- Left thigh bone of a walking robot, from hip yaw drive to knee.
- Datum: centre of the yaw drive's output face; x right, y forward, z up.
- Yaw drive: housing face on z = -6, looking up; 66 mm pilot, 82 mm flange, twelve M3 on 74 mm. Its 74 mm drum hangs to z = -59. The hip fork turns above z = 2, save for its 46 mm hub, which comes down to the output at z = 0.
- Knee axis: along x through y = -1, z = -269. Drive output on x = -20.5, looking left: 22 mm pilot, twelve M5 on 48 mm. The ring round this drive has a 48.5 mm radius.
- Knee's far bearing plate: on x = 49.5, two M5, 22 mm apart on a line 62 mm from the axis, 15 degrees forward of upright.
- Covers, M3 from the sides: (-47, 0, -40), (-27.5, 24, -186), (-6, 2, -82), (22, 24, -184).
- Cable clip, M4 from the front: (3, 42, -177).
- Loads: 450 N m at the hip and 281 N m at the knee, both about x; 640 N.
- 50 a year.

The load enters round one drum and leaves beside another, so the spar has to pass outside the first and straddle the second. One piece milled from 7075 avoids a joint in that path.

A 7 mm deck seats the yaw drive and ends 1 mm under the fork. From it a 9 mm wall runs down the drum's left side, 1 mm clear, and two ribs brace the deck against it. Below the drum the wall widens into a truss. Its three windows save weight and leave webs of 5 to 10 mm.

At the knee a 7 mm cheek takes the drive's output, with the M5 heads sunk 5 mm. A 14 mm crossbeam reaches over the knee to the far bearing plate. Its underside is 52.5 mm from the knee axis, which leaves 4 mm to the ring.

A flat on the deck's right edge lets the cutter down between the ribs. The upper two cover screws have threads through the metal. The two by the knee, at z = -184 and -186, are blind: they are 9 mm deep and stop 1.1 and 0.6 mm short of the window. Their M3 x 8 screws clamp 3.5 mm of cover and reach 4.5 mm in, so 6 mm of thread is enough and leaves the tap 3 mm of run-out; thread for the full 9 mm would leave it none. The drill's point may break into the window, which does no harm.

The part in CadQuery (millimetres):

```python
"""Thigh spar left."""

import math
import cadquery as cq

LEAD_IN = 0.4  # chamfer of bores, pilots and shaft ends
PITCH = {4: 0.7, 5: 0.8}
CLEARANCE = {3: 3.4, 5: 5.5}
COUNTERBORE = {3: 6.1, 5: 9.2}


def outline(workplane, *corners):
    """A sketch through corners (u, v) or (u, v, radius)."""
    points, runs = [cq.Vector(c[0], c[1]) for c in corners], []
    for k, corner in enumerate(corners):
        here, radius = points[k], corner[2] if len(corner) > 2 else 0
        if not radius:
            runs.append((here,))
            continue
        back, on = (points[k - 1] - here).normalized(), (points[(k + 1) % len(points)] - here).normalized()
        half = back.getAngle(on) / 2
        leg = radius / math.tan(half)
        runs.append((here + back * leg, here + (back + on).normalized() * (radius / math.sin(half) - radius), here + on * leg))
    return joined(workplane, runs)


def belt(workplane, *wheels):
    """A sketch that runs anticlockwise round circles (u, v, radius); a negative radius is a hollow, 0 a corner."""
    tangents = []
    for (u0, v0, r0), (u1, v1, r1) in zip(wheels, wheels[1:] + wheels[:1]):
        tangents.append(math.atan2(v1 - v0, u1 - u0) - math.asin((r1 - r0) / math.hypot(u1 - u0, v1 - v0)))
    runs = []
    for k, (u, v, r) in enumerate(wheels):
        a, b = tangents[k - 1], tangents[k]
        turn = (b - a) % math.tau if r > 0 else -((a - b) % math.tau)
        runs.append([cq.Vector(u + r * math.sin(t), v - r * math.cos(t)) for t in ((a, a + turn / 2, b) if r else (a,))])
    return joined(workplane, runs)


def joined(workplane, runs):
    sketch = workplane.moveTo(runs[0][0].x, runs[0][0].y)
    for k, run in enumerate(runs):
        if len(run) == 3:
            sketch = sketch.threePointArc(run[1], run[2])
        if k + 1 < len(runs):
            following = runs[k + 1][0]
            if (following - run[-1]).Length > 1e-6:
                sketch = sketch.lineTo(following.x, following.y)
    return sketch.close()


DRUM_HALF = 34.5  # of the knee's drive
CHEEK_GAP = 1
KNEE = cq.Vector(-14, -1, -269)  # from hip yaw
THIGH_FRONT = 42
THIGH_DECK = 1


def make_thigh_spar_right():
    """From the hip yaw drive's seat, round that drive, to the knee's output cheek."""
    seat, cheek, far, under = -6, KNEE.x + DRUM_HALF, KNEE.x - DRUM_HALF - CHEEK_GAP, KNEE.z + 52.5
    wing, rib, seat_radius = 33.5, 28.5, 41.5

    spar = outline(
        cq.Workplane("XZ"),
        (38, -1), (47, -1), (47, -75, 40), (cheek + 7, -170, 40), (cheek + 7, KNEE.z - 31), (cheek, KNEE.z - 31),
        (cheek, under, 5.2), (far, under), (far, -202.5), (-22, -202.5, 8),
        (-22, -172, 30), (6, -95, 30), (6, -71, 6), (38, -71, 5.2),
    ).extrude(50, both=True)
    for window in (
        ((14, -78, 5.2), (40, -78, 5.2), (34, -112, 5.2), (8, -112, 5.2)),
        ((5, -118, 5.2), (32.5, -118, 5.2), (22, -172, 5.2), (-15, -172, 5.2)),
        ((-13, -182, 5.2), (18, -182, 5.2), (18, -209, 5.2), (-13, -209, 5.2)),
    ):
        spar = spar.cut(outline(cq.Workplane("XZ"), *window).extrude(50, both=True))
    side_view = belt(
        cq.Workplane("YZ"),
        (-wing, -1, 0), (-wing, -24, 0), (-62, -196, -60), (KNEE.y, KNEE.z, 30),
        (THIGH_FRONT - 40, -200, 40), (THIGH_FRONT - 40, -168, 40), (64, -68, -40), (wing, -24, 0), (wing, -1, 0),
    ).extrude(100, both=True)
    spar = spar.intersect(side_view)

    # two ribs brace the seat
    ribs = outline(
        cq.Workplane("YZ", origin=(33.5, 0, 0)),
        (wing, -1), (wing, -24), (rib, -39), (rib, seat, 8.2),
        (-rib, seat, 8.2), (-rib, -39), (-wing, -24), (-wing, -1),
    ).extrude(4.5)
    deck = belt(
        cq.Workplane("XY", origin=(0, 0, seat)),
        (0, 0, seat_radius), (31, -wing, 0), (47, -wing, 0), (47, wing, 0), (31, wing, 0),
    ).extrude(THIGH_DECK - seat)
    spar = spar.union(ribs).union(deck)

    # for the drive's flange, and its way in
    spar = spar.cut(
        cq.Workplane("XY").box(9, 34, 20, centered=(False, True, False)).edges("|X").fillet(5.2).translate((38, 0, seat - 20))
    )
    # a flat, past which the mill reaches down between the ribs
    spar = spar.cut(
        cq.Workplane("XY").box(5, 40, THIGH_DECK - seat, centered=(False, True, False)).translate((-45, 0, seat))
    )
    for side in (1, -1):
        spar = spar.cut(
            cq.Workplane("XY", origin=(0, 0, -73))
            .polyline([(47, side * 24.5), (48, side * 35), (36, side * 35)])
            .close()
            .extrude(THIGH_DECK + 73)
        )

    def holes_at(plane, origin, points=((0, 0),)):
        return spar.copyWorkplane(cq.Workplane(plane, origin=origin)).pushPoints(list(points))

    # pilot bore and screw holes of the hip yaw drive's seat
    spar = holes_at("YX", (0, 0, seat)).cskHole(66, 66 + 2 * LEAD_IN, 90, THIGH_DECK - seat)
    spar = (
        spar.copyWorkplane(cq.Workplane("XY", origin=(0, 0, THIGH_DECK)))
        .polarArray(74 / 2, 15, 360, 12)
        .cboreHole(CLEARANCE[3], COUNTERBORE[3], 5, THIGH_DECK - seat)
    )

    # pilot bore, which is the cable's way too, and screw holes of the knee's output
    spar = holes_at("ZY", (cheek, KNEE.y, KNEE.z)).cskHole(22, 22 + 2 * LEAD_IN, 90, 7)
    spar = (
        spar.copyWorkplane(cq.Workplane("YZ", origin=(cheek + 7, KNEE.y, KNEE.z)))
        .polarArray(48 / 2, 15, 360, 12)
        .cboreHole(CLEARANCE[5], COUNTERBORE[5], 5, 7)
    )

    # threads for the knee's far cheek
    reach, half, tilt = 62, 11, math.radians(15)
    cheek_points = [
        (reach * math.cos(tilt) - y * math.sin(tilt), reach * math.sin(tilt) + y * math.cos(tilt)) for y in (half, -half)
    ]
    spar = holes_at("ZY", (far, KNEE.y, KNEE.z), cheek_points).cboreHole(5 - PITCH[5], 5, 10.6, 10.6 + 2 * PITCH[5])

    # thread for the clip that grips the leg's cable above the knee's loop
    spar = holes_at("ZX", (-3, THIGH_FRONT, -177)).cboreHole(4 - PITCH[4], 4, 7, 7 + 2 * PITCH[4])

    # M3 screws that hold the shells
    for plane, upper, lower in (
        ("YZ", (47, 0, -40), (cheek + 7, 24, -186)),
        ("ZY", (6, 2, -82), (-22, 24, -184)),
    ):
        spar = holes_at(plane, upper).hole(3, 9)
        spar = holes_at(plane, lower).cboreHole(2.5, 3, 6, 9)  # blind: 6 mm of thread, then the tap's run-out
    return spar


def make_thigh_spar_left():
    return make_thigh_spar_right().mirror("YZ")


result = make_thigh_spar_left()
```
